- First link of a screen's swing arm on a medical cart; turns about an upright column and carries a second upright pivot 296 mm away.
- Datum: column axis, z = 0 at the link's underside.
- Column: 38.1 mm, with a flanged plain bush 42 mm outside and 40 mm long, pushed in from below. An 8 mm pin, 55 mm long, crosses the column at z = 49.5 and must stop the link at -10° and 20°.
- An M6 brass-tipped screw must drag on the column.
- Second pivot: the next link sits on top, on a 26 mm friction disc. An 8 mm shoulder screw comes from below with disc springs, 16 mm across and 6.2 mm high, and must clamp 32 mm of this part. Its plain bush is 10 mm outside and 20 mm long.
- A 6 mm stop pin stands 7 mm out of the top, 16.5 mm from that pivot toward the column.
- Load: about 3 kg beyond the pivot, 17 Nm at the column.
- 120 a year.

Height comes first. The bush takes 40 mm, and the column's pin runs in two notches 9 mm deep in the top. At 54 mm high, 5 mm of metal remain between bush and notches. The notches' flanks are the stops at -10° and 20°.

At the other end the screw must clamp 32 mm, so a recess 18 mm wide and 22 mm deep from below takes the springs and hides the screw's head.

Between the two round ends, 58 and 40 mm across, runs a beam 30 mm wide. It is hollowed from below to 4 mm sides, 3 mm along a shallow groove, and a 10 mm roof, which saves about 0.6 kg. With 17 Nm it still sees only 3 MPa.

I mill it from 6061 bar: both bores and the pin's hole need true positions, and at this volume no casting tool pays for itself. The drag screw gets its M6 thread in the column end, at z = 46, above the bush.

CAD program (OpenSCAD, mm):

```openscad
// Swing link.

$fn = 96;
eps = 0.01;

TIGHT = 0.02;  // on the diameter of a dowel's hole
EDGE_BREAK = 0.3;  // on the cut edges of pieces that are too long to tumble

SWING_HEIGHT = 54;
SWING_LENGTH = 296;
SWING_WIDTH = 30;
SWING_FILLET = 12;
BUSH_R = 21;
PIN = 6;
PIN_R = 16.5;
PIN_SEAT = 13;
SWING_PIN = 8;  // across the column, in two notches of the link
SWING_PIN_Z = SWING_HEIGHT - 4.5;
PIVOT_BUSH_R = 5;
SWING_RECESS = 22;
SWING_RECESS_D = 18;  // round the disc springs
SWING_TRAVEL = [-10, 20];

// Cuts a hole along z from z0 to z1.
module hole(diameter, x, z0, z1) {
    translate([x, 0, z0]) cylinder(d = diameter, h = z1 - z0);
}

module slot_overall(length, width) {
    hull()
        for (side = [-1, 1])
            translate([side * (length - width) / 2, 0]) circle(d = width);
}

// A convex outline at full height, with its top and bottom edges broken.
module broken_plate() {
    hull() {
        linear_extrude(SWING_HEIGHT) offset(delta = -EDGE_BREAK) children();
        translate([0, 0, EDGE_BREAK])
            linear_extrude(SWING_HEIGHT - 2 * EDGE_BREAK) children();
    }
}

// The cone that breaks the lower edge of a hole.
module edge_cone(r) {
    translate([0, 0, -eps])
        cylinder(r1 = r + EDGE_BREAK + eps, r2 = r, h = EDGE_BREAK + eps);
}

// A round cutter through the full height that breaks both edges.
module through_cutter(r) {
    translate([0, 0, -eps]) cylinder(r = r, h = SWING_HEIGHT + 2 * eps);
    edge_cone(r);
    translate([0, 0, SWING_HEIGHT]) mirror([0, 0, 1]) edge_cone(r);
}

// The filleted corners between an end of radius r and the bar.
module corner_webs(r) {
    y = SWING_WIDTH / 2 + SWING_FILLET;
    x = sqrt(pow(r + SWING_FILLET, 2) - y * y);
    for (side = [0, 1])
        mirror([0, side, 0])
            difference() {
                linear_extrude(SWING_HEIGHT) polygon([[0, 0], [x, 0], [x, y]]);
                translate([x, y, 0]) through_cutter(SWING_FILLET);
            }
}

module body() {
    broken_plate() circle(29);
    corner_webs(29);
    translate([SWING_LENGTH, 0, 0]) {
        broken_plate() circle(20);
        mirror([1, 0, 0]) corner_webs(20);
    }
    broken_plate()
        translate([0, -SWING_WIDTH / 2]) square([SWING_LENGTH, SWING_WIDTH]);
}

// The hollow under the bar, with its lower edge broken.
module hollow() {
    length = SWING_LENGTH - 66;
    width = SWING_WIDTH - 8;
    translate([SWING_LENGTH / 2 + 3, 0, 0]) {
        translate([0, 0, -eps])
            linear_extrude(SWING_HEIGHT - 10 + eps) slot_overall(length, width);
        hull()
            for (side = [-1, 1])
                translate([side * (length - width) / 2, 0, 0]) edge_cone(width / 2);
    }
}

function flank(angle, side) =
    let (y = side * (SWING_PIN / 2 + 0.02))
    [for (r = side < 0 ? [10, 40] : [40, 10])
        [r * cos(angle) - y * sin(angle), r * sin(angle) + y * cos(angle)]];

// The two notches in which the column's pin runs.
module swing_notches() {
    for (middle = [90, 270])
        polygon(concat(flank(middle - SWING_TRAVEL[1], -1),
                       flank(middle - SWING_TRAVEL[0], 1)));
}

difference() {
    body();
    hollow();
    through_cutter(BUSH_R);
    hole(SWING_RECESS_D, SWING_LENGTH, -eps, SWING_RECESS);
    translate([SWING_LENGTH, 0, 0]) edge_cone(SWING_RECESS_D / 2);

    // shallow slots in both flanks of the bar
    for (side = [-1, 1])
        translate([SWING_LENGTH / 2, side * SWING_WIDTH / 2, 18])
            rotate([90, 0, 0])
                linear_extrude(2, center = true) slot_overall(SWING_LENGTH - 90, 7);

    hole(2 * PIVOT_BUSH_R, SWING_LENGTH, -eps, SWING_HEIGHT + eps);
    hole(PIN - TIGHT, SWING_LENGTH - PIN_R, SWING_HEIGHT - PIN_SEAT - 2, SWING_HEIGHT + eps);

    translate([0, 0, 2 * SWING_PIN_Z - SWING_HEIGHT])
        linear_extrude(2 * (SWING_HEIGHT - SWING_PIN_Z) + eps) swing_notches();

    translate([-24, 0, SWING_HEIGHT - 8])
        rotate([0, 90, 0]) cylinder(r = 3, h = 12, center = true);
}
```
